Under a mains circuit board, soldered legs reach down to z 3 while the earthed steel floor lies at z 1, and the board's edges come to x 3 and x 93 between steel walls at x 1 and 94.2, with a latch's foot standing out to x 1.8; this part, 50,000 a year, keeps them insulated. Seven standoffs, 4.2 mm across, pass through it at (7.5, 39), (49, 30), (48, 95), (48, 163), (7, 209), (87, 266) and (46.5, 281.5). It must leave clear a fan at x above 55 up to y 57, an earth stud with bare metal round it at (30, 277), a latch that swings in from the x = 0 side beyond y 215, and an air vent in the far side beyond y 261; the cover is at z 40.2. On the latch side the board itself steps back to x 11 beyond y 217 and to x 42 beyond y 268, so none of it lies over the stud. On the far side it keeps to x 93 as far as y 282.

Air alone gives only 2 mm between legs and floor, so a solid barrier has to lie in between. I use 0.5 mm flame-retardant polycarbonate film, cut on a steel-rule die and folded hot, which needs no mould.

One piece covers the floor and turns up both sides to z 39.2. The folds have an inside radius of 1 mm, twice the film, so it doesn't crack. On the latch side the upright runs from y 36 to 215 and stops where the latch begins to swing in. On the other side it runs from y 59, behind the fan, to 260, just short of the vent.

The film doesn't insulate the whole edge of the board. Past the uprights' ends, from y 215 to 217 on the latch side and from 260 to 282 on the other, the edge faces bare steel 2 mm and 1.2 mm away. The latch and the vent leave no room for more film there, so the board must change: its live copper has to stay 2 mm back from these two stretches of edge, which puts it 4 mm and 3.2 mm from the walls. Mains to earthed metal needs about 2.5 mm along a surface, and the 400 V or so behind the boost stage about 4 mm.

The floor outline steps round the fan and leaves the corner with the earth stud open, so the lug sits on metal. Holes of 4.6 mm drop over the standoffs with 0.2 mm all round and locate the film. Outer corners are rounded where they would catch or tear.

The model, in CadQuery:

```python
"""Liner."""

import math
import cadquery as cq

W = 96
H = 41
THIN, THICK = 0.8, 1.0  # cover, faceplate and latch; base and handle
CEILING = H - THIN
INSIDE = THIN + THICK
NOTCH_Y = 59
FILM = 0.5
MOUNTS = [(7.5, 39), (49, 30), (48, 95), (48, 163), (7, 209), (87, 266), (46.5, 281.5)]
LINER_X = INSIDE + 0.1
LINER_Y = ((36, 215), (NOTCH_Y, 260))


def plate(at, t, corners):
    """An outline, t thick from at upwards. A third number rounds its corner."""
    body = cq.Workplane("XY", origin=(0, 0, at)).polyline([c[:2] for c in corners]).close().extrude(t)
    for u, v, r in (c for c in corners if len(c) == 3):
        corner = cq.selectors.NearestToPointSelector((u, v, at + t / 2))
        body = body.edges("|Z").edges(corner).fillet(r)
    return body


def wall(axis, out, ys, rise):
    """A wall and the right-angle bend at its foot; out is the side of the bend's axis it stands on."""
    inner, outer = 2 * FILM, 3 * FILM
    top = CEILING - 1 - rise
    c = math.sqrt(0.5)
    return (
        cq.Workplane("XZ", origin=(axis, ys[0], rise))
        .moveTo(0, -outer)
        .threePointArc((out * outer * c, -outer * c), (out * outer, 0))
        .lineTo(out * outer, top)
        .lineTo(out * inner, top)
        .lineTo(out * inner, 0)
        .threePointArc((out * inner * c, -inner * c), (0, -inner))
        .close()
        .extrude(-(ys[1] - ys[0]))
        .edges("|X and >Z")
        .fillet(2)
    )


def make_liner():
    # insulating film under the board and up the two walls
    left, right, rise = LINER_X, W - LINER_X, THICK + 3 * FILM
    liner = plate(THICK, FILM, [
        (left + 3 * FILM, 3), (53.5, 3, 2), (53.5, NOTCH_Y, 1), (right - 3 * FILM, NOTCH_Y),
        (right - 3 * FILM, 284), (91.8, 284), (91.8, 298, 2), (39, 298, 2),
        (39, 270, 1), (10.3, 270, 2), (10.3, LINER_Y[0][1], 1), (left + 3 * FILM, LINER_Y[0][1]),
    ])
    for axis, out, ys in ((left + 3 * FILM, -1, LINER_Y[0]), (right - 3 * FILM, 1, LINER_Y[1])):
        liner = liner.union(wall(axis, out, ys, rise))
    return liner.cut(cq.Workplane("XY").pushPoints(MOUNTS).circle(4.6 / 2).extrude(2))


result = make_liner()
```
